At the free end of a small robot's swinging track arm, a wheel has to turn the track's chain round. The chain is a ladder type with 7.26 mm pitch, 1.2 mm cross wires and 4.0 mm clear between its eyes. It has 48 pitches and also runs round a 24-tooth wheel whose axle is 107.7 mm away. Measured from the chain's middle plane, two 4 × 9 × 4 mm ball bearings stand at 0.5 to 4.5 mm on either side of a collar on a fixed axle, between frame cheeks at 5 mm. The wheel may carry half the robot's weight, 15 N, and a chain pull of 100 N when the track jams, in dust and grit. Eight are needed a year.

The chain's length settles the tooth count: with 12 teeth, the 48 pitches close with about 0.6 mm of slack. The pitch radius is then 14.0 mm. At eight a year I sinter the wheel in PA12, teeth and hub in one piece.

The teeth are 3.0 mm wide, 0.5 mm clear of each eye, and taper to 1.6 mm at their tips to lead the chain on. There are no rims beside them, so grit falls out.

The hub is 14 mm across and 8.4 mm wide. It stays 0.3 mm inside the bearings' outer faces, so only the bearings can touch the cheeks. Sintered nylon is too uncertain for a press fit. Each seat is bored to 9.1 mm and its bearing is bonded in, against a 1 mm lip left between the two seats. In a jam both runs of the chain may pull with 100 N, so each seat takes about 108 N, under 4 MPa on the nylon.

The part in CadQuery (millimetres):

```python
"""Tip wheel."""

import math
import cadquery as cq

CHAIN_PITCH = 7.26  # ladder chain size 18
CHAIN_WIDTH = 8.8
CHAIN_WIRE = 1.2
CHAIN_INSIDE = CHAIN_WIDTH - 4 * CHAIN_WIRE
TIP_TEETH, TOOTH_HEIGHT = 12, 2.4
TOOTH_WIDTH, TOOTH_TIP = CHAIN_INSIDE - 1, 1.6  # a tooth stays 0.5 clear of each eye, and tapers to lead the chain on
TIP_R = CHAIN_PITCH / 2 / math.sin(math.pi / TIP_TEETH)
B684 = (4, 9, 4)  # bore, outside, width
BOND = 0.1
HOUSING = B684[1] + BOND
TIP_HUB = 4.5


def polar(r, degrees):
    return r * math.cos(math.radians(degrees)), r * math.sin(math.radians(degrees))


def turned(points):
    """Revolves a profile of (radius, z) about an upright axis."""
    return cq.Workplane("XZ").polyline(points).close().revolve(360, (0, 0), (0, 1))


def seat(d, mouth, floor, lead=0.4):
    """A bore with a lead-in chamfer at its mouth."""
    way = math.copysign(lead, floor - mouth)
    return turned([(0, mouth), (d / 2 + lead, mouth), (d / 2, mouth + way), (d / 2, floor), (0, floor)])


def sprocket(teeth, radius, width):
    """Teeth for the ladder chain's cross wires, with a gap on +X."""
    gap, tip = CHAIN_WIRE / 2 + 0.25, radius + TOOTH_HEIGHT

    def at(r, k, side):
        return polar(r, 360 * k / teeth + math.degrees(side / radius))

    ring = cq.Workplane("XY", origin=(0, 0, -width / 2)).moveTo(*at(tip, 0, -2.6))
    for k in range(teeth):
        if k:
            ring = ring.lineTo(*at(tip, k, -2.6))
        ring = (
            ring.lineTo(*at(radius, k, -gap))
            .threePointArc(at(radius - gap, k, 0), at(radius, k, gap))
            .lineTo(*at(tip, k, 2.6))
        )
    return ring.close().extrude(width)


def teeth(count, radius):
    """A ring of sprocket teeth, tapered from the pitch circle to their tips."""
    ring, tip = sprocket(count, radius, TOOTH_WIDTH), radius + TOOTH_HEIGHT
    for side in (-1, 1):
        face, land = side * TOOTH_WIDTH / 2, side * TOOTH_TIP / 2
        ring = ring.cut(turned([(radius + 0.1, face), (tip + 0.1, face), (tip + 0.1, land)]))
    return ring


hub = cq.Workplane("XY").circle((B684[1] + 5) / 2).extrude(TIP_HUB - 0.3, both=True)
wheel = teeth(TIP_TEETH, TIP_R).union(hub)
wheel = wheel.cut(cq.Workplane("XY").circle(7.6 / 2).extrude(TIP_HUB, both=True))
for side in (-1, 1):
    wheel = wheel.cut(seat(HOUSING, side * (TIP_HUB - 0.3), side * (TIP_HUB - B684[2]), lead=0.3))

result = wheel
```
